- Bottom of a handheld instrument of up to 2 kg; houses a battery pack that slides in from the right.
- Datum: on the underside, mid-width, 66 behind the front face; x right, y rear, z up.
- Case above: 122 x 134, corners 4.5, meets the rim at z 28.5. Its floor is held by 2.9 x 9.5 tapping screws from above at (±47, -60) and (±47, 62), 8 deep.
- Pack, seated: x -52.7 to 61, y -55.9 to 4.7, z 2 to 28.3. It needs 0.8 of overtravel. A lip on its face reaches the underside, x 58.7 to 60.8, y -55.7 to -18.5. A barb on its rear side, which the catch holds, reaches y 7.6 at x 51.3 to 58.4, z 9 to 27.1.
- Battery plug at the left end, centred on y -25, 21.6 wide, from z 20 up.
- Ejector strip at the left wall, 26 high, y -11 to 4.4, pushing with 7 N.
- Catch: runner at x 55.2 to 58.4, y 12 to 36, sliding 3.5 rearward; its spring ends at y 48. Its face, with the nose at the front, fills the mouth beside the pack at x 58.4 to 60.7, y 5.2 to 28.5, from z 5.2 up, and slides with it.
- Four 10 mm feet at (±48, -52.5) and (±48, 54.5).
- Outdoor use; 1,500 a year.

The pack decides the layout: its bay runs nearly the full width, and the two walls beside it, 1.8 and 1.5 mm at the rim, guide it. The rest is hollowed into separate rooms, so the outer walls and floor stay about 2 mm thick.

I mould it in PC-ABS. The core forms all the rooms from above, with draft and rounded corners, and one slide forms the bay's mouth on the right. The recess behind the pack's lip is 0.8 deep, which gives the overtravel and then stops the pack.

Low ribs keep the ejector at its wall and back the catch's nose. Taller ones make the catch's track and the seat for its spring.

The screw bosses are 6 mm across with 2.4 mm pilots, 10 deep, and each is tied to the nearest end wall by a rib as wide as itself. They are cored from below as well, leaving 2 mm between the two holes, which takes some of the thickness out of them. Toward the end wall about 4 mm stays solid beside the lower hole and 4.8 beside the pilot, against 2 in the wall, so sink marks must be expected there on the front and rear faces.

The model, in CadQuery:

```python
"""Base. The origin is 3 below the brief's datum, level with the soles of the feet, so the underside lies at z 3."""

from math import radians, tan
import cadquery as cq

WALL = 2
HALF, FRONT, REAR, CORNER = 61, -66, 68, 4.5
FOOT_Z = 3
BASE_Z = 31.5
FLOOR_SCREWS, PILOT_END = [(x, y) for x in (47, -47) for y in (-60, 62)], BASE_Z - 10
BAY_Y = (-56.2, 5)
BAY_END = -53.5
BAY_Z = FOOT_Z + WALL
RIB = 1.5
CAP_X = 58.7
GRIP_Y = 18.5
GRIP_Z = 8
MOUTH_X = CAP_X - 0.2
PLUG_Y = -25
PLUG_Z = 23
OVERTRAVEL = 0.8
BARB, BARB_RAMP, BARB_Z = 2.9, 25, 12
EJECTOR_X = (-58.75, -54.9)
EJECTOR_Y = (-11, 4.4)
CATCH_END = 32
CATCH_STROKE = 3.5
CATCH_X = (55.2, 58.4)
CATCH_FRAME = (12, 36)
CATCH_SEAT = 48
CATCH_GATE = (sum(CATCH_X) / 2 + 0.6, CATCH_FRAME[1] - 3)  # under the runner


def pad(x0, x1, y0, y1, z0, z1, r=0, draft=0):
    """A block that narrows by the draft from z0 toward z1."""
    plane = cq.Plane(((x0 + x1) / 2, (y0 + y1) / 2, z0), (1, 0, 0), (0, 0, z1 - z0))
    profile = cq.Sketch().rect(abs(x1 - x0), abs(y1 - y0))
    if r:
        profile = profile.vertices().fillet(r)
    return cq.Workplane(plane).placeSketch(profile).extrude(abs(z1 - z0), taper=draft)


def room(x0, x1, y0, y1, z0, z1, r, cove):
    """A moulded hollow from its mouth at z0, rounded in its corners and at its floor."""
    return pad(x0, x1, y0, y1, z0, z1, r, 0.5).faces("<Z").edges().fillet(cove)


def posts(points, d, z0, z1, draft=0):
    """Round bosses or holes, d across at z0."""
    end = d / 2 - abs(z1 - z0) * tan(radians(draft))
    cone = cq.Solid.makeCone(d / 2, end, abs(z1 - z0), cq.Vector(0, 0, z0), cq.Vector(0, 0, z1 - z0))
    return cq.Workplane("XY").pushPoints(points).eachpoint(lambda loc: cone.moved(loc))


def bay_mouth():
    """In y and z: the opening for pack and catch."""
    y0 = BAY_Y[0]
    return [(y0, BASE_Z), (y0 + 0.3, FOOT_Z), (GRIP_Y, FOOT_Z), (GRIP_Y, BAY_Z), (GRIP_Y + 1, GRIP_Z), (CATCH_END, GRIP_Z), (CATCH_END + 0.3, BASE_Z)]


def barb_root():
    return CATCH_X[1] - 0.85 - BARB / tan(radians(BARB_RAMP))


(y0, y1), x, rib, back = BAY_Y, HALF - WALL, RIB + 0.3, BAY_END - 0.2
base = (
    pad(-HALF, HALF, FRONT, REAR, BASE_Z, FOOT_Z, CORNER, 0.5)
    .faces("<Z").edges().chamfer(1)
    .cut(room(-x, x, FRONT + WALL, y0 - rib, BASE_Z, BAY_Z, CORNER - WALL, WALL / 2))  # the walls between the rooms guide and stop the pack
    .cut(room(-x, x, y1 + RIB, REAR - WALL, BASE_Z, BAY_Z, CORNER - WALL, WALL / 2))
    .cut(room(-x, back - 1.4, y0, EJECTOR_Y[0] - 1 - RIB, BASE_Z, BAY_Z, 1.5, WALL / 2))
    .cut(room(back, HALF + 2, y0, y1, BASE_Z, BAY_Z, 1.2, WALL / 4))
    .cut(pad(-x, back + 4, EJECTOR_Y[0] - 1.2, y1, BASE_Z, BAY_Z, 1.2, 0.5))  # flat floors for the ejector and the catch
    .cut(pad(barb_root() - 1.5, x, y1 - 2, CATCH_SEAT + 1, BASE_Z, BAY_Z, draft=0.5))
    .union(pad(EJECTOR_X[0] + 1, EJECTOR_X[0] + 1 + RIB, EJECTOR_Y[0] + 1, EJECTOR_Y[1] - 0.6, BAY_Z, BAY_Z + 6, draft=0.5))  # keeps the ejector at the wall
    .cut(pad(BAY_END - 3, BAY_END + 1, PLUG_Y - 8.3, PLUG_Y + 8.3, BASE_Z, PLUG_Z, draft=1))
    .union(pad(CATCH_X[0] - 0.2 - rib, CATCH_X[0] - 0.2, CATCH_FRAME[0] - rib, CATCH_SEAT + 1, BAY_Z, BASE_Z, draft=0.5))  # track of the catch
    .union(pad(CATCH_X[0] - 1, CATCH_X[1] - 1, CATCH_FRAME[0] - rib, CATCH_FRAME[0], BAY_Z, BASE_Z, draft=0.5))
    .union(pad(CATCH_X[1] - 0.2 - RIB, CATCH_X[1] - 0.2, y1 + 0.2, CATCH_FRAME[0] - 0.5, BAY_Z, BARB_Z - 0.5, draft=0.5))  # backs the catch's nose
    .union(pad(CATCH_X[0] - 1, HALF - 1, CATCH_SEAT, CATCH_SEAT + rib, BAY_Z, BASE_Z, draft=0.5))
)
u, y = CATCH_GATE
base = base.cut(pad(u - 1.2, u + 1.2, y - 2, y + CATCH_STROKE + 2, BAY_Z, BAY_Z - 0.6, 0.5))  # the catch's gate scar runs here
base = base.union(posts(FLOOR_SCREWS, 6, BAY_Z, BASE_Z, 0.5))
for u, y in FLOOR_SCREWS:
    base = base.union(pad(u - 3, u + 3, y, FRONT + 1 if y < 0 else REAR - 1, BAY_Z, BASE_Z, draft=0.5))
base = (
    base.cut(posts(FLOOR_SCREWS, 2.4, BASE_Z, PILOT_END, 0.5))
    .cut(posts(FLOOR_SCREWS, 4, FOOT_Z, PILOT_END - WALL, 1))
    .cut(pad(CAP_X - OVERTRAVEL, CAP_X, y0 + 0.3, 0.3 - GRIP_Y, FOOT_Z, BAY_Z + 1))  # the pack's lip stops here
    .cut(cq.Workplane("YZ", origin=(MOUTH_X, 0, 0)).polyline(bay_mouth()).close().extrude(HALF + 1 - MOUTH_X))
)

result = base
```
